Each of a servo motor's two leads turns from an opening in the motor's side to run along it, and needs a cap that shelters the bend, squeezes the seal and takes a 50 N pull on the lead; that makes 40,000 a year, in lint and oil mist. Heights are from the top of a rubber pad 1 mm thick on the motor's flat side: the 6 mm lead's centre lies at 6.8 mm, in a rubber bush with a neck 8.6 mm wide, and a cable tie with a head of 4.4 by 4.4 by 3.7 mm bears on the bush from inside, with the head to one side of the lead and turned 30° down toward the motor. The motor offers two M2.5 threads 24 mm apart, for screws with heads 5 by 2.1 mm, and there is room to 19 mm.

The clamp is a hollow hump between two screwed wings, injection moulded in PA6 with 30% glass, which is stiff enough to press the pad evenly.

The hump is 12.5 mm high with 1.7 mm walls and holds the bend, the bush's inner lip and the tie. The tie's head must be turned down as given: level, it would strike the hump's sloping side. In one end wall is a notch 8.2 mm wide, 0.4 mm less than the bush's neck, so fitting the clamp squeezes the rubber onto the lead. A pull goes from the tie through the bush into this wall and on to the screws.

The notch is open at the foot, so the mould parts there and needs no slide. The wings are 6.2 mm high and cored from below to keep the walls near 1.7 mm, as thick ones would sink. The screw heads lie in bores 2.2 mm deep, just below the surface. Outside each bore the wing's wall thins to 0.5 mm, but this lip is only as high as the bore is deep and the screw's force passes below it. The shape suits both leads, so one mould makes all 40,000.

CAD program (CadQuery, mm):

```python
"""Cable clamp."""

import math
import cadquery as cq


def lean(height, angle):
    return height * math.tan(math.radians(angle))


CLAMP_W, CLAMP_L, WING_H, HUMP_H = 31, 14, 6.2, 12.5
HUMP_TOP_W, HUMP_FOOT_W, HUMP_BLEND_R, HUMP_END_R = 11, 18, 2.5, 8
CLAMP_WALL, CLAMP_ROOM_W, CLAMP_DRAFT = 1.7, 15.4, 2
CLAMP_PITCH, CLAMP_HOLE_D, CLAMP_BORE_D, CLAMP_BORE_DEPTH = 24, 2.9, 5.5, 2.2
NECK_W = 8.6
NECK_SQUEEZE = 0.4
ARCH_DRAFT = 3.2
WING_CORE, WING_CORE_GRID = (4.6, 2.2), (23, 8.8)


def hump_profile(wall):
    """Across the clamp; with a wall, its hollow."""
    slope = (HUMP_FOOT_W - HUMP_TOP_W) / 2 / (HUMP_H - WING_H)
    top = HUMP_TOP_W / 2 + wall * slope - wall * math.hypot(1, slope)
    if wall:
        knee = HUMP_H - wall - (CLAMP_ROOM_W / 2 - 0.1 - top) / slope
        side = [(CLAMP_ROOM_W / 2, 0), (CLAMP_ROOM_W / 2 - 0.1, knee), (top, HUMP_H - wall)]
    else:
        side = [(CLAMP_W / 2, 0), (CLAMP_W / 2 - lean(WING_H, CLAMP_DRAFT), WING_H), (HUMP_FOOT_W / 2, WING_H), (top, HUMP_H)]
    knee_x = side[-2][0]
    return (
        cq.Workplane("XZ")
        .polyline(side + [(-x, z) for x, z in side[::-1]])
        .close()
        .extrude(CLAMP_L, both=True)
        .edges("|Y")
        .filter(lambda e: abs(abs(e.Center().x) - knee_x) < 1e-4)
        .fillet(HUMP_BLEND_R)
        .edges("|Y")
        .edges(">Z")
        .fillet(0.6)
    )


def hump_side(wall):
    """Along the clamp: square at the end with the notch, rounded at the far end."""
    end, top = CLAMP_L / 2 - wall, HUMP_H - wall
    return (
        cq.Workplane("YZ")
        .polyline([(-end, 0), (end, 0), (end - lean(top, CLAMP_DRAFT), top), (-end + lean(top, CLAMP_DRAFT), top)])
        .close()
        .extrude(CLAMP_W, both=True)
        .edges("|X")
        .edges(">Z")
        .edges("<Y")
        .fillet(HUMP_END_R - wall)
    )


def arch(width, top, radius, y, depth):
    """An upright block across the clamp, from y inwards, with rounded shoulders and a little draft."""
    flare = lean(top, ARCH_DRAFT)
    return (
        cq.Workplane("XZ", origin=(0, y, 0))
        .polyline([(-width / 2 - flare / 2, 0), (width / 2 + flare / 2, 0), (width / 2 - flare / 2, top), (-width / 2 + flare / 2, top)])
        .close()
        .extrude(depth)
        .edges("|Y")
        .edges(">Z")
        .fillet(radius)
    )


def clamp_block(wall):
    return hump_profile(wall).intersect(hump_side(wall))


def neck(squeeze):
    """The narrower notch of the clamp that squeezes the grommet's neck onto the lead."""
    return arch(NECK_W - squeeze, HUMP_H - CLAMP_WALL + 0.1 - squeeze / 2, (NECK_W - squeeze) / 2 - 0.3, CLAMP_L / 2, CLAMP_WALL + 0.6)


def make_cable_clamp():
    spots = [(-CLAMP_PITCH / 2, 0), (CLAMP_PITCH / 2, 0)]
    holes = (
        cq.Workplane("XY")
        .pushPoints(spots)
        .circle((CLAMP_HOLE_D + 0.1) / 2)
        .extrude(WING_H, taper=CLAMP_DRAFT)
    )
    bores = (
        cq.Workplane(cq.Plane((0, 0, WING_H + 1), (1, 0, 0), (0, 0, -1)))
        .pushPoints(spots)
        .circle((CLAMP_BORE_D + 0.1) / 2)
        .extrude(CLAMP_BORE_DEPTH + 1, taper=CLAMP_DRAFT)
    )
    # the wings are cored from behind
    coring = cq.Sketch().rect(*WING_CORE).vertices().fillet(0.6).reset()
    core = (
        cq.Workplane("XY")
        .placeSketch(coring)
        .extrude(WING_H - CLAMP_WALL, taper=CLAMP_DRAFT)
        .faces(">Z")
        .edges()
        .fillet(0.4)
        .val()
    )
    cores = cq.Workplane("XY").rarray(*WING_CORE_GRID, 2, 2).eachpoint(lambda loc: core.moved(loc))
    return (
        clamp_block(0)
        .cut(clamp_block(CLAMP_WALL))
        .cut(neck(NECK_SQUEEZE))
        .cut(holes)
        .cut(bores)
        .cut(cores)
    )


result = make_cable_clamp()
```
